Passes a stepper motor's torque on to the belt that raises a disc picker's arm.

- Datum: the face of the steel plate that carries the stud.
- Stud: 3.92 mm diameter. Its collar ends at 0.8 mm, and a clip sits at 13.3 mm.
- Motor pinion: 12 teeth, module 0.6, 20°, profile shift +0.3, from 0.5 to 6.5 mm. Its axis is 14.4 mm from the stud's.
- Belt: round-tooth, 2 mm pitch, from 7 to 13 mm. Its pitch line runs 5.1 mm from the stud's axis. One run passes in front of the pinion's end. The idler at the belt's other end has a flange on each side, 0.3 mm from the belt, and can slide 0.2 mm either way on its stud.
- Motor torque: 10 N·mm at speed, 20 N·mm from rest.
- Needed at the belt: 5 N at 150 mm/s, 10 N from rest.
- Runs dry on the stud, up to 45 °C.
- 3,000 a year.

Gear and belt pulley turn together on one stud, so they are one acetal moulding, which also runs dry on steel.

The centre distance sets the gear: 2 x 14.4 / 0.6 - 12 = 36 teeth, a ratio of 3. With a 16-tooth pulley of 5.09 mm pitch radius, the belt gets 10 x 3 / 5.09 = 5.9 N at speed and 11.8 N from rest, before losses. The teeth are shifted by -0.3 to match the pinion. At 10 N on the belt they carry only 4.7 N over a 5 mm face.

The gear ends at 6 mm, 1 mm from the belt. Its side is no flange for the belt, which passes only 0.5 mm from the pinion's end and would rub there first. The idler's flanges don't prevent that: 0.3 mm of room and 0.2 mm of end play let the belt move by the whole 0.5 mm. So the wheel as drawn doesn't keep the belt off the pinion. It must get a shoulder on the gear's face, 11.4 mm in diameter and up to 6.8 mm. With the wheel against the collar, the shoulder is still at 6.6 mm, and the belt meets it 0.1 mm before the pinion. The hub runs from 1.0 to 13.1 mm, with 0.2 mm of end play at the collar and at the clip. The bore is 4.1 mm.

A solid gear would shrink unevenly. A 15 mm recess in its free face leaves a rim, web and hub of about 1.8 to 2.4 mm.

The model, in CadQuery:

```python
"""Lift wheel. A spur wheel with the lift belt's pulley on its face."""

import math
import cadquery as cq

PULLEY_TEETH = 16
PULLEY_OD = 9.68
STUD_D = 4
STUD_L = 13.3
COLLAR_T = 0.8
MODULE = 0.6
LIFT_TEETH = 36
SHIFT = 0.3


def tan(degrees):
    return math.tan(math.radians(degrees))


def polar(r, degrees):
    return r * math.cos(math.radians(degrees)), r * math.sin(math.radians(degrees))


def gear(plane, teeth, module=MODULE, shift=0):
    """Involute teeth of 20 degrees with backlash; a tooth points along x."""
    pitch = module * teeth / 2
    base, root, tip = pitch * math.cos(math.radians(20)), pitch - (1.25 - shift) * module, pitch + (1 + shift) * module
    involute = lambda r: math.sqrt(max(r * r / base ** 2 - 1, 0)) - math.acos(min(base / r, 1))
    half = lambda r: math.degrees((math.pi / 2 + 2 * shift * tan(20) - 0.14) / teeth + involute(pitch) - involute(r))
    start = max(root, base)
    middle = (start + tip) / 2
    for k in range(teeth):
        a = 360 * k / teeth
        first = polar(root, a - half(root))
        plane = plane.lineTo(*first) if k else plane.moveTo(*first)
        if root < base:
            plane = plane.lineTo(*polar(start, a - half(start)))
        plane = (
            plane.threePointArc(polar(middle, a - half(middle)), polar(tip, a - half(tip)))
            .lineTo(*polar(tip, a + half(tip)))
            .threePointArc(polar(middle, a + half(middle)), polar(start, a + half(start)))
        )
        if root < base:
            plane = plane.lineTo(*polar(root, a + half(root)))
    return plane.close()


def pulley_teeth(plane):
    """GT2 grooves."""
    r, step = PULLEY_OD / 2, 360 / PULLEY_TEETH
    plane = plane.moveTo(*polar(r, -7.7))
    for k in range(PULLEY_TEETH):
        a = k * step
        plane = plane.threePointArc(polar(r - 0.75, a), polar(r, a + 7.7))
        plane = plane.threePointArc(polar(r, a + step / 2), polar(r, a + step - 7.7))
    return plane.close()


HUB_Z = (COLLAR_T + 0.2, STUD_L - 0.2)  # of a wheel on its stud

wheel = gear(cq.Workplane("XY", origin=(0, 0, HUB_Z[0])), LIFT_TEETH, shift=-SHIFT).extrude(6 - HUB_Z[0])
pulley = pulley_teeth(cq.Workplane("XY", origin=(0, 0, 6))).extrude(HUB_Z[1] - 6)
recess = cq.Workplane("XY", origin=(0, 0, HUB_Z[0])).circle(15 / 2).extrude(3.8 - HUB_Z[0])
hub = cq.Workplane("YX", origin=(0, 0, 3.8)).circle(7.6 / 2).extrude(3.8 - HUB_Z[0], taper=1)
bore = cq.Workplane("XY").circle((STUD_D + 0.1) / 2).extrude(STUD_L)

result = wheel.union(pulley).cut(recess).union(hub).cut(bore)
```
